This axle carries two wheels of a 4 t rail cart and is turned by a hollow-shaft reducer. Positions are from the cart's middle.

- Wheels: bore 60, from 352 to 440 on both sides, pressed on, with keys 18 x 11 x 70.
- Bearings on both sides: bore 65 from 302 to 333, bore 55 from 460 to 489. Spacers fill the gaps to the wheel. An end plate with an M12 bolt clamps the stack.
- Lip seals for a 75 shaft, from 285 to 295 on both sides.
- Reducer: bore 75, from -206 to -70, key 20 x 12 x 110. It slides on from the negative end and is held by a set collar beyond -206.
- Load: 25.8 kN at a wheel's middle, with 5.1 kN sideways at its rim, 125 from the axis; 650 N m peak, possibly all to one wheel.
- 50 a year.

Everything goes on from the ends, so the diameters must fall outward: 80 in the middle, then 75, 65, 60 and 55. I turn it from C45 bar, mill the keyways and grind the seats.

The 75 land on the reducer's side runs from -70 to -302, so it carries reducer, collar and seal; the 80 bar's end at -70 is the reducer's stop. On the other side the bar stays 80 as far as 270.

The wheel stands midway between bearings 157 mm apart, so its load bends the axle with 1.0 kN m, and the side thrust adds 0.3. On the 60 seat, less a keyway 7 deep, that is 73 MPa, with 16 MPa of torsion if one wheel takes the full peak.

The bearing and wheel shoulders have 1.5 mm root radii against fatigue. The axle ends 1 mm inside the outer bearing's face, so the end plate clamps the ring and not the shaft. Each end has a centre with an M12 thread.

CAD program (build123d, mm):

```python
"""Driven axle."""

from build123d import *

TREAD_W = 70
FLANGE_T = 18
WHEEL_X = 352
WHEEL_W = TREAD_W + FLANGE_T
WHEEL_BORE = 60
WHEEL_KEY = (70, 18, 11)
WHEEL_KEY_SUNK = 7
INNER_BEARING, OUTER_BEARING = (65, 120, 31), (55, 120, 29)  # spherical roller bearings 22213 and 21311
HOUSING_GAP = 3
HOUSING_SHOULDER = 14
LOCATING_RING = (119.8, 100, 2)  # DIN 988; two of them fix one bearing of each axle, and the other three float by their thickness
INNER_SPACER_L = HOUSING_GAP + HOUSING_SHOULDER + LOCATING_RING[2]
OUTER_SPACER_L = INNER_SPACER_L + 1
SHOULDER_X = WHEEL_X - INNER_SPACER_L - INNER_BEARING[2]
END_PLATE_X = WHEEL_X + WHEEL_W + OUTER_SPACER_L + OUTER_BEARING[2]
AXLE_D, AXLE_END, LAND_X, AXLE_THREAD = 80, END_PLATE_X - 1, 270, 26
LAND_D, INNER_SEAT, WHEEL_SEAT, OUTER_SEAT = 74.97, 65.02, 60.06, 55.02  # h7, m6, s6, m6
SEAT_ROOT, LAND_ROOT = 1.5, 1  # radii at the axle's shoulders, and the chamfers of what bears on them
CASE_X = -204
CASE_W = 132
REDUCER_KEY, REDUCER_KEY_SUNK, COLLAR = (110, 20, 12), 7.5, (75, 110, 22)
REDUCER_SHOULDER = CASE_X + CASE_W + 2
CUT = Mode.SUBTRACT
BOTH = (1, -1)


def outline(*corners, plane=Plane.XY):
    """A sketch through corners (u, v) or (u, v, radius)."""
    with BuildSketch() as sketch:
        Polygon(*[c[:2] for c in corners], align=None)
        for corner in corners:
            if len(corner) == 3:
                fillet(sketch.vertices().sort_by_distance((*corner[:2], 0))[0], corner[2])
    face = sketch.face()
    return plane * (face if face.normal_at().Z > 0 else -face)


def half_section(*corners):
    """The (radius, z) outline of a round piece."""
    return outline(*corners, plane=Plane.XZ)


def axle_steps(shoulder):
    """Diameter, outer end and the root radius at that end, for each step of one half, from the shoulder of the bar outward."""
    return [(AXLE_D, shoulder, LAND_ROOT), (LAND_D, SHOULDER_X, SEAT_ROOT), (INNER_SEAT, WHEEL_X - 1, SEAT_ROOT),
            (WHEEL_SEAT, WHEEL_X + WHEEL_W - 1, SEAT_ROOT), (OUTER_SEAT, AXLE_END, 0)]


def axle_half(shoulder):
    """(radius, z) corners: each step has a lead-in and a rounded root, and the end a DIN 332 D centre with an M12 thread."""
    steps, corners = axle_steps(shoulder), []
    for (d, end, root), (below, *_) in zip(steps, [*steps[1:], (0,)]):
        corners += [(d / 2, end - 1.5), (d / 2 - 0.6, end)] + ([(below / 2, end, root)] if below else [])
    drilled = AXLE_END - AXLE_THREAD - 7
    return [*corners, (7.5, AXLE_END), (6, AXLE_END - 2.6), (6, AXLE_END - AXLE_THREAD), (5.1, AXLE_END - AXLE_THREAD), (5.1, drilled), (0, drilled - 3.1)]


WHEEL_KEYSEATS = [(side * (WHEEL_X + WHEEL_W / 2), WHEEL_KEY, WHEEL_BORE / 2 - WHEEL_KEY_SUNK) for side in BOTH]
REDUCER_KEYSEAT = (CASE_X + CASE_W / 2, REDUCER_KEY, COLLAR[0] / 2 - REDUCER_KEY_SUNK)
left_shoulder = -REDUCER_SHOULDER
keyseats = [*WHEEL_KEYSEATS, REDUCER_KEYSEAT]

with BuildPart() as part:
    revolve(half_section(*[(r, -z, *root) for r, z, *root in axle_half(left_shoulder)[::-1]], *axle_half(LAND_X)), Axis.Z)
    for z, (length, width, height), floor in keyseats:
        with BuildSketch(Plane.YZ.offset(floor)):
            with Locations((0, z)):
                SlotOverall(length, width, rotation=90)
        extrude(amount=height, mode=CUT)

result = part.part
```
